A boxing robot's forearm is a pair of plates tied together by bars, and this is the plate on the side where the elbow is not driven. With the elbow axis as datum and x along the forearm, it turns on a fixed brass journal, 4.9 mm thick and 2.6 long, between an 8 mm collar and a screw flange of 6.9. Three hexagonal bars, 7 mm across flats with two flats square to x, end on its inner face at (55, 0) and (117, ±28), each with a 2.9 mm tapping screw from outside. The end should reach at least 125 mm from the elbow and strike with a broad, blunt edge. A punch puts up to 10.6 N on the tip, in the plate's plane. Knocks on the edge are constant. The league needs 40 a year.

Edges that are hit all the time want thickness, so I print this plate 3 mm thick in PETG, with both rims bevelled 0.5 mm. The journal, however, fits a 2 mm plate with 0.3 mm of play on each side. A recess 8.5 mm wide and 1 deep round the pivot takes the screw's flange and leaves those 2 mm.

From a neck 25 mm wide the outline flares to a round end 77 mm wide that reaches 141 mm. The pivot runs free, so a punch's torque, 10.6 N × 141 mm = 1.5 N m, leaves this plate through the three bars.

Each bar stands in a hexagonal seat 0.5 mm deep with 0.1 mm of play a side, which stops it from turning while its screw is driven. I print with these seats upward. The recess then faces the bed and needs one small support.

CAD program (FreeCAD, mm):

```python
"""Inner paddle."""

from math import asin, atan2, cos, hypot, pi, radians, sin

import FreeCAD as App
import Part
from FreeCAD import Vector

PLATE, THICK_PLATE = 2, 3  # paddles and pelvis plates are a millimetre thicker than the rest, against knocks
PIVOT_RECESS = 8.5
RAIL_TOP = 7  # through holes are cut with cylinders four times as long
FIT, LEAD_IN = 0.1, 0.3  # play on each side of a printed seat, and the chamfer at a mouth
PIVOT_D = 5
PADDLE_EDGE = 0.5  # the striking edges are bevelled
PADDLE_NECK, PADDLE_FLARE, PADDLE_TIP = 12.5, (30, 110), (113, 10, 28.3)
BARS = [(55, 0), (117, 28), (117, -28)]
BAR_AF, BAR_SUNK = 7, 0.5  # each end of a bar stands in a hexagonal seat
BAR_CLEAR = 3.3


def belt(*wheels):
    """An outline that runs anticlockwise round circles (x, y, r): r = 0 is a corner, r < 0 a hollow."""
    def rim(x, y, r, way):
        return Vector(x + r * sin(way), y - r * cos(way), 0)

    wheels = list(wheels)
    following = wheels[1:] + wheels[:1]
    ways = []
    for (x0, y0, r0), (x1, y1, r1) in zip(wheels, following):
        ways.append(atan2(y1 - y0, x1 - x0) - asin((r1 - r0) / hypot(x1 - x0, y1 - y0)))
    edges = []
    for wheel, after, way, onward in zip(wheels, following, ways, ways[1:] + ways[:1]):
        end = rim(*after, way)
        edges.append(Part.LineSegment(rim(*wheel, way), end).toShape())
        if after[2]:
            turn = (onward - way) % (2 * pi)
            if after[2] < 0:
                turn -= 2 * pi
            edges.append(Part.Arc(end, rim(*after, way + turn / 2), rim(*after, onward)).toShape())
    return Part.Face(Part.Wire(edges))


def holes(points, d):
    return [Part.makeCylinder(d / 2, 4 * RAIL_TOP, Vector(x, y, -2 * RAIL_TOP)) for x, y in points]


def bores(points, d, faces):
    """Drilled holes for a bush, with a lead-in at each of these faces."""
    mouths = [
        Part.makeCone(d / 2 + LEAD_IN, d / 2, LEAD_IN, Vector(x, y, z), Vector(0, 0, -1 if z else 1))
        for x, y in points
        for z in faces
    ]
    return holes(points, d) + mouths


def recesses(points, d, floor=PLATE):
    return [Part.makeCylinder(d / 2, THICK_PLATE, Vector(x, y, floor)) for x, y in points]


def bar_seat(x, y):
    radius = (BAR_AF / 2 + FIT) / cos(radians(30))
    corners = [
        Vector(x + radius * cos(radians(a)), y + radius * sin(radians(a)), 0)
        for a in range(30, 360, 60)
    ]
    return Part.Face(Part.makePolygon(corners + corners[:1])).extrude(Vector(0, 0, BAR_SUNK))


(flare_x, flare_r), (tip_x, tip_y, tip_r) = PADDLE_FLARE, PADDLE_TIP
flare_y = PADDLE_NECK + flare_r

outline = belt(
    (0, 0, PADDLE_NECK),
    (flare_x, -flare_y, -flare_r),
    (tip_x, -tip_y, tip_r),
    (tip_x, tip_y, tip_r),
    (flare_x, flare_y, -flare_r),
)
piece = outline.extrude(Vector(0, 0, THICK_PLATE))
piece = piece.makeChamfer(PADDLE_EDGE, [e for e in piece.Edges if e.BoundBox.ZLength < THICK_PLATE / 2])

cutters = bores([(0, 0)], PIVOT_D, (0,))
cutters += recesses([(0, 0)], PIVOT_RECESS)
cutters += holes(BARS, BAR_CLEAR)
cutters += [bar_seat(x, y) for x, y in BARS]
for cutter in cutters:
    piece = piece.cut(cutter)

result = piece.removeSplitter()
Part.show(result)
```
